This part is the middle of a 60 mm servo motor's case. It holds the stator and sheds its heat. Z runs back from the front joint, Y is up.

- Joints at z = 0 and 44.5. Spigots: 53 mm, 2 deep in front; 56 mm, 1.5 deep behind.
- Stator: steel ring, 54.09 outside, from z = 12 to 36.5. Hold it against 1.91 N m at 100 °C.
- Live pins reach radius 26 behind z = 39.7; keep 2 mm of air.
- Stay within 60 mm square. M4 screws with 7 mm heads pass at (±24.75, ±24.75).
- Each end takes four M3 screws, up to 6 deep, at radius 31, 31° from X and every 90°.
- Four M3 tips end 0.2 behind the rear joint, at radius 31, 59° from X and every 90°.
- On top, under an outlet cover with a gasket: a tongue 13 wide passes at z = 41 to 42; M3 earth screw at x = 11.5, z = 37. The cover's two M2.5 screws, 3 deep, at x = ±13, z = 28, are outside the seal and exposed to water.
- 100,000 a year.

The outline is the same from end to end, so I extrude it in 6063-T6, saw it and bore it. Corners hollowed to R5 leave 1.5 mm beside the M4 heads.

The 54 mm bore is shrunk onto the stator. Of 0.09 mm of grip, about 0.04 is left at 100 °C, because aluminium outgrows steel by 0.05. A ledge at z = 12, where the bore drops to 53, stops the ring. Behind the stator the bore opens to 56, which gives the pins their 2 mm of air and leaves a 2 mm wall at the flats.

M3 holes are tapped 7.5 deep from both ends. Shallow 3.4 mm reliefs give the four screw tips another millimetre. The tongue's notch is 13.3 wide, so it also clocks the stator; its R2.5 corners end where the tongue begins. The M2.5 holes are blind, with at least 1.2 mm left to the bore, so water can't follow the threads. The earth hole goes through.

CAD program (OpenSCAD, mm):

```openscad
// Frame, built from z = 0 at its front joint. The constants give places along Z from the motor's mounting face, 7.5 in front of that joint.

$fn = 96;
eps = 0.01;

SIZE = 60;
HALF = SIZE / 2;
FLAT_HALF = 19.3;
RELIEF_CORNER = 20;
RELIEF_R = 5;
EDGE_R = 2;
FRAME_START = 7.5;
FRAME_END = 52;
CASE_SCREW_R = 31;
CASE_SCREW_ANGLE = 31;
COVER_SCREW_ANGLE = 90 - CASE_SCREW_ANGLE;
CASE_TAP_DEPTH = 7.5;
CASE_DRILL_DEPTH = 9;
TIP_ROOM = 1;  // under the tips of the cover screws
M3_CLEAR = 3.4;
LEAD_IN = 0.3;
FRONT_SPIGOT_D = 53;
REAR_SPIGOT_D = 56;  // its bore in the frame stands 2 off the live pins
LEAD_NOTCH_W = 13.3;
LEAD_NOTCH_L = 6;
LEAD_NOTCH_R = 2.5;
STATOR_D = 54;
SHEET = 0.35;
SHEETS = 70;
STACK = SHEETS * SHEET;
CORE_START = 19.5;
CORE_END = CORE_START + STACK;
CORE_SEAT_END = CORE_END + 0.5;
OUTLET_SCREW = [13, 35.5];
OUTLET_THREAD = [2.5, 3.7, 4.4];  // blind: size, tapped and drilled depth
EARTH_SCREW = [11.5, 44.5];

length = FRAME_END - FRAME_START;

// A point of a sketch, turned about the origin.
function turned(point, angle) =
    [point[0] * cos(angle) - point[1] * sin(angle),
     point[0] * sin(angle) + point[1] * cos(angle)];

function four_times(corners) =
    [for (angle = [0:90:270]) for (corner = corners) turned(corner, angle)];

CASE_CORNERS = four_times([
    [HALF, FLAT_HALF],
    [RELIEF_CORNER, RELIEF_CORNER],
    [FLAT_HALF, HALF]
]);

module pattern(radius, count, start = 0) {
    for (k = [0:count - 1])
        rotate([0, 0, start + 360 * k / count])
            translate([radius, 0, 0])
                children();
}

module case_outline() {
    offset(r = -RELIEF_R) offset(delta = RELIEF_R)
        offset(r = EDGE_R) offset(delta = -EDGE_R)
            polygon(CASE_CORNERS);
}

// A tapped hole from z = 0 along +Z: thread at its major diameter, then the drill and its point.
module blind_hole(d, depth, tap_drill, drilled) {
    point = tap_drill / 2 / tan(70);
    rotate_extrude()
        polygon([
            [0, -eps],
            [d / 2, -eps],
            [d / 2, depth],
            [tap_drill / 2, depth],
            [tap_drill / 2, drilled],
            [0, drilled + point]
        ]);
}

// The frame's bore from its rear end: the bracket's spigot, the stator's seat, and the step that the stator stops on.
module frame_bore() {
    front = FRONT_SPIGOT_D / 2;
    seat = STATOR_D / 2;
    rear = REAR_SPIGOT_D / 2;
    translate([0, 0, -FRAME_START])
        rotate_extrude($fn = 240)
            polygon([
                [0, FRAME_END + eps],
                [rear + LEAD_IN, FRAME_END + eps],
                [rear + LEAD_IN, FRAME_END],
                [rear, FRAME_END - LEAD_IN],
                [rear, CORE_SEAT_END + rear - seat],
                [seat, CORE_SEAT_END],
                [seat, CORE_START],
                [front, CORE_START],
                [front, FRAME_START + LEAD_IN],
                [front + LEAD_IN, FRAME_START],
                [front + LEAD_IN, FRAME_START - eps],
                [0, FRAME_START - eps]
            ]);
}

module case_hole() {
    blind_hole(3, CASE_TAP_DEPTH, 2.5, CASE_DRILL_DEPTH);
}

module outlet_hole() {
    blind_hole(OUTLET_THREAD[0], OUTLET_THREAD[1], 2.05, OUTLET_THREAD[2]);
}

difference() {
    linear_extrude(length) case_outline();
    frame_bore();

    pattern(CASE_SCREW_R, 4, CASE_SCREW_ANGLE) {
        case_hole();
        translate([0, 0, length]) rotate([180, 0, 0]) case_hole();
    }
    pattern(CASE_SCREW_R, 4, COVER_SCREW_ANGLE)
        translate([0, 0, length - TIP_ROOM])
            cylinder(d = M3_CLEAR, h = TIP_ROOM + eps);

    // Notch for the tongue of the connection ring and tapped hole for the earth lug, both inside the gasket
    translate([0, HALF + eps, 0])
        rotate([90, 0, 0])
            linear_extrude(10 + eps) {
                translate([0, length])
                    offset(r = LEAD_NOTCH_R)
                        square([LEAD_NOTCH_W - 2 * LEAD_NOTCH_R, 2 * LEAD_NOTCH_L - 2 * LEAD_NOTCH_R], center = true);
                translate([EARTH_SCREW[0], EARTH_SCREW[1] - FRAME_START])
                    circle(d = 3);
            }

    // The outlet cover's screws stand in the wet, so their holes are blind
    for (side = [-1, 1])
        translate([side * OUTLET_SCREW[0], HALF, OUTLET_SCREW[1] - FRAME_START])
            rotate([90, 0, 0])
                outlet_hole();
}
```
